We need the member that ties the left and right track units of a small field robot to its chassis rails. Measure from the robot's centre plane and the ground. Four mild steel track plates, 6 mm thick and centred at ±191 and ±325 mm, have square windows of 40.4 mm with 3 mm corners, centred 70 mm up. Two mild steel rails lie on top at 90 mm, their feet between 122 and 156 mm each side. Ends may reach ±345 mm.

Worst case, one member takes 1,900 N upward from each track, acting at ±258 mm, while the rails hold it down at ±139 mm. It runs in mud. 48 a year.

The windows ask for a 40 mm square outside with 3 mm corners, and the neighbours are mild steel, so a sawn length of S235 square tube can be welded straight to them.

Bending is greatest between the rails: 1,900 N x (258 - 139) mm = 226 N m. A stock 40 x 40 x 3 tube, whose corners are rounder than drawn, has a section modulus of about 4.7 cm³, so it sees about 48 MPa, about a fifth of yield. That leaves room for twist when one track climbs a stone, and a 3 mm wall is easy to weld to 6 mm plate.

The tube is sawn to 668 mm. Each sawn end stands 6 mm proud of the outer plate's face at 328 mm, which gives a fillet weld somewhere to sit, and it stays inside the 345 mm limit. There are no holes: windows and rails locate on the outside of the tube.

With open ends, mud would pack the bore and rust the bare wall from inside, where nobody sees it. So each end has a cap of 3 mm S235, 36 mm square with 3 mm corners, welded all round. It laps the tube's wall by 1 mm and leaves a 2 mm ledge for its weld, which so stays within the 40 mm outline and still passes the windows. That brings the ends to ±337 mm, still inside the limit.

The part in FreeCAD (millimetres):

```python
"""Cross tube. z runs across the robot from its centre plane; the origin lies on the tube's axis, 70 mm above the ground."""

import FreeCAD as App
import Part
from FreeCAD import Vector

TRACK_X = 258
PLATE_T, PLATE_GAP = 6, 128  # track plates and the room between them
CROSS_TUBE = 40
CROSS_TUBE_WALL = 3
CAP, CAP_T = 36, 3  # end caps keep mud out of the bore; the ledge round them takes their weld
TUBE, TUBE_WALL = 25, 2  # defaults of square_tube; this part overrides both


def square_bar(size, length, z, radius=0):
    """Square bar up from z, centred on the z axis, with its long edges rounded."""
    bar = Part.makeBox(size, size, length, Vector(-size / 2, -size / 2, z))
    if radius:
        long_edges = [e for e in bar.Edges if e.BoundBox.ZLength > length / 2]
        bar = bar.makeFillet(radius, long_edges)
    return bar


def square_tube(length, size=TUBE, wall=TUBE_WALL):
    """Square tube along z, centred."""
    outside = square_bar(size, length, -length / 2, wall)
    bore = square_bar(size - 2 * wall, length, -length / 2)
    return outside.cut(bore)


END = TRACK_X + PLATE_GAP / 2 + PLATE_T + 6  # where the tube is sawn off

tube = square_tube(2 * END, CROSS_TUBE, CROSS_TUBE_WALL)
caps = [square_bar(CAP, CAP_T, z, CROSS_TUBE_WALL) for z in (-END - CAP_T, END)]

result = tube.multiFuse(caps)
Part.show(result)
```
